Two equal rings, one in each half of an air coupling, press face to face and seal the joint. Design the ring.

- It sits in a steel face groove with a 21 mm inner wall and a 29 mm mouth, 2.5 mm deep. The bottom 1.5 mm of the groove is widened to 31.2 mm.
- When the joint is open, the ring must lie at least 0.5 mm behind a plane 4.7 mm above the groove's floor.
- When it is closed, the two floors stand 6.8 mm apart. Each ring should then be squeezed by 10 to 25%.
- About 500 N of closing force is available, against air at 16 bar with some oil in it.
- -25 to +80 °C.
- A user must be able to prise it out and push in a new one by thumb, and it must stay in when the halves part.
- 20,000 a year, plus spares.

Oil in the air and the temperature range point to NBR. I take 75 Shore A and compression mould it, with the parting at the rim of the foot.

At 4 mm high, the ring lies 0.7 mm behind the limiting plane when open. Two of them between floors 6.8 mm apart are squeezed by 1.2 mm in 8, or 15%.

The section is an L. The upper part is 28.5 mm across and passes the 29 mm mouth. The foot is 30 mm across and 1.4 mm high, so it catches 0.5 mm under the lip all round and needs no glue. It leaves 0.6 mm to the undercut's wall, where squeezed rubber can go. The 21 mm bore sits on the groove's inner wall.

Over the 21 to 28.5 mm face, 500 N gives about 1.7 MPa, just above the air pressure. Radii of 0.5 mm ease fitting.

The model, in build123d:

```python
"""Face seal, upside down: the sealing face is at z = 0, and the foot's end, which lies on the groove's floor, at z = 4."""

from build123d import *

SEAL_D, SEAL_BORE, SEAL_H, SEAL_R = 28.5, 21, 4, 0.5
FOOT_D, FOOT_H = 30, 1.4  # snaps under the groove's lip


def corners(sketch, *points):
    """The vertices of a sketch that lie at the given points."""
    return [sketch.vertices().sort_by_distance(p)[0] for p in points]


with BuildPart() as seal:
    with BuildSketch(Plane.XZ) as section:
        Polygon((SEAL_BORE / 2, 0), (SEAL_D / 2, 0), (SEAL_D / 2, SEAL_H - FOOT_H), (FOOT_D / 2, SEAL_H - FOOT_H),
                (FOOT_D / 2, SEAL_H), (SEAL_BORE / 2, SEAL_H), align=None)
        fillet(corners(section, (SEAL_BORE / 2, 0), (SEAL_D / 2, 0), (FOOT_D / 2, SEAL_H), (SEAL_BORE / 2, SEAL_H)), SEAL_R)
    revolve(axis=Axis.Z)

result = seal.part
```
